This piece is the fixed core of a small outrunner motor: it holds the stator outside and two bearings inside. Heights are from the mounting face.

- Four M2 screws come from below on a 12 mm circle and reach 2.5 mm up.
- Two bearings, 3 × 6 × 2.5 mm: one flush with the face, the other with its top at 9.3 mm.
- The stator has an 8 mm bore and is bonded on between 5.3 and 9.3 mm. Its winding hangs down to 4.2 mm.
- Three leads leave sideways, midway between two screws, in a sleeve that starts 1 mm above the face.
- The rotor turns above 4.2 mm, with an outside diameter of 23 mm.
- Thrust pulls the shaft up with 4 N, into the lower bearing. A turning couple adds 18 N sideways on each bearing.
- The winding gets warm. Low mass matters.
- 4,000 a year.

Bearing alignment decides the process. Both 5.99 mm seats and the stator's seat are turned in one chucking, with a back-boring tool for the far bearing, so they share an axis. Between the bearings the bore narrows to 5.2 mm. This step stops the lower bearing against thrust and the upper one against a blow from above.

The tube is 7.96 mm outside, which leaves a thin bond line in the stator's bore and a wall of about 1 mm round the bearings. A 9.6 mm hub ends at 5.3 mm as the stator's shoulder.

Four spokes, 4 mm wide and 2.8 mm high, join the hub to a 19.4 mm rim and hold the M2 threads. They stay 1.4 mm below the winding. The leads pass between two of them, over a rim only 1 mm high. Windows milled between the spokes save about 0.6 g.

Aluminium 6061-T6 is light and conducts heat from the winding. It is anodised with both bearing seats plugged: a film 0.01 mm thick would narrow them by about 0.01 mm and double the press. The 0.01 mm press may ease when warm, so the bearings also get retaining compound.

The model, in build123d:

```python
"""Motor base."""

from build123d import *

MOTOR_PCD = 12  # standard motor pattern, four M2
BASE_D, BASE_RIM_H, BASE_RIM_R = 19.4, 1, 8.4
BASE_SPOKE_H, BASE_SPOKE_R, BASE_SPOKE_W, BASE_WINDOW_FILLET = 2.8, 7.8, 4, 1.05
BASE_HUB_D, TUBE_D, TUBE_BORE = 9.6, 7.96, 5.2
BEARING_D = 6
BEARING_W = 2.5
BEARING_SEAT_D = BEARING_D - 0.01
STATOR_H = 4
STATOR_Z = 5.3
TUBE_TOP = STATOR_Z + STATOR_H
LEAD_IN = 0.2


def outline(corners):
    """A flat shape through corners (x, y, radius)."""
    points = [(x, y) for x, y, _ in corners]
    if sum(a[0] * b[1] - a[1] * b[0] for a, b in zip(points, points[1:] + points[:1])) < 0:
        points.reverse()
    with BuildSketch() as shape:
        Polygon(*points, align=None)
        for x, y, radius in corners:
            if radius:
                fillet(shape.vertices().sort_by_distance((x, y, 0))[0], radius)
    return shape.sketch


def motor_holes():
    return [tuple(Vector(MOTOR_PCD / 2, 0).rotate(Axis.Z, 45 + 90 * k))[:2] for k in range(4)]


def revolved(profile):
    """The half section (radius, z) of a round piece."""
    with BuildSketch(Plane.XZ) as section:
        add(outline([(r, z, 0) for r, z in profile]))
    return section.sketch


def base_windows():
    with BuildSketch() as windows:
        Circle(BASE_RIM_R)
        Circle(BASE_HUB_D / 2 + 0.2, mode=Mode.SUBTRACT)
        for angle in (45, -45):
            Rectangle(BASE_D, BASE_SPOKE_W, rotation=angle, mode=Mode.SUBTRACT)
        fillet([v for v in windows.vertices() if abs(v.Y) > 0.01], BASE_WINDOW_FILLET)
    return windows.sketch


seat, tube = BEARING_SEAT_D / 2, TUBE_D / 2
with BuildPart() as base:
    revolve(revolved([(seat + LEAD_IN, 0), (BASE_D / 2, 0), (BASE_D / 2, BASE_RIM_H), (BASE_RIM_R, BASE_RIM_H), (BASE_SPOKE_R, BASE_SPOKE_H), (BASE_HUB_D / 2, BASE_SPOKE_H),
                      (BASE_HUB_D / 2, STATOR_Z), (tube, STATOR_Z), (tube, TUBE_TOP - LEAD_IN), (tube - LEAD_IN, TUBE_TOP), (seat + LEAD_IN, TUBE_TOP), (seat, TUBE_TOP - LEAD_IN),
                      (seat, TUBE_TOP - BEARING_W), (TUBE_BORE / 2, TUBE_TOP - BEARING_W), (TUBE_BORE / 2, BEARING_W), (seat, BEARING_W), (seat, LEAD_IN)]), Axis.Z)
    extrude(base_windows(), BASE_SPOKE_H, mode=Mode.SUBTRACT)
    with Locations(*motor_holes()):
        Hole(1)  # M2

result = base.part
```
